- Carries the front of a mobile robot's load deck, above an open sensor slot, so no post can stand under it.
- Datum: centre line, deck's underside, member's front face.
- Side frames: steel, inner faces 252 mm each side.
- Two steel ribs cross it at 100 to 104 mm each side; they can be slotted from above to suit.
- Deck screws, M6, fitted from above: 50 and 220 mm each side, 20 mm behind the front face.
- The deck's loose cover is held by two 16 mm magnets that must find a grip here, 135 mm each side in the same row.
- Cables run 71 mm below the deck.
- Load: two crate corners of 1 kN each, 200 mm each side.
- Needed: 200 a year.

The magnets call for a steel they can hold, and the frames it joins are steel, so this is 4 mm S235, laser cut and bent once.

The bent top is the deck's seat. It reaches back 30 mm, so the row of screws and magnets at 20 mm lies on flat metal. Four 8.7 mm holes take clinch nuts, as no spanner reaches under the deck. They are drilled after welding, through the deck's common jig.

The web is 65 mm deep, 6 mm clear of the cables. A crate corner stands between rib and side frame. Over that 152 mm span 1 kN gives about 35 Nm. The web alone has 4 × 65²/6 = 2,817 mm³, so it sees 12 MPa.

The piece is 504 mm long, drops into the ribs' slots from above and is welded to ribs and side frames.

CAD program (CadQuery, mm):

```python
"""Cross member. x runs across from the centre line, y is the height over the ground, with the deck's underside at y = 295, and z runs back from the front face."""

import cadquery as cq

T, BEND_R, FLANGE, FLANGE_HOLE = 4, 4, 30, 20
FRAME_Z = 295
SIDE_X = 252
CROSS_Z = 230
CROSS_SCREWS = (-220, -50, 50, 220)
DECK_NUT_HOLE = 8.7


def flanged(half, bottom, screws):
    """A cross wall whose top is bent over toward +z, with holes for the deck's clinch nuts."""
    bend = FRAME_Z - T - BEND_R
    wall = (
        cq.Workplane("YZ")
        .moveTo(bottom, 0)
        .lineTo(bend, 0)
        .tangentArcPoint((FRAME_Z, T + BEND_R), relative=False)
        .lineTo(FRAME_Z, FLANGE)
        .lineTo(FRAME_Z - T, FLANGE)
        .lineTo(FRAME_Z - T, T + BEND_R)
        .tangentArcPoint((bend, T), relative=False)
        .lineTo(bottom, T)
        .close()
        .extrude(half, both=True)
    )
    holes = (
        cq.Workplane("XZ", origin=(0, FRAME_Z, 0))
        .pushPoints([(x, FLANGE_HOLE) for x in screws])
        .circle(DECK_NUT_HOLE / 2)
        .extrude(T)
    )
    return wall.cut(holes)


result = flanged(SIDE_X, CROSS_Z, CROSS_SCREWS)
```
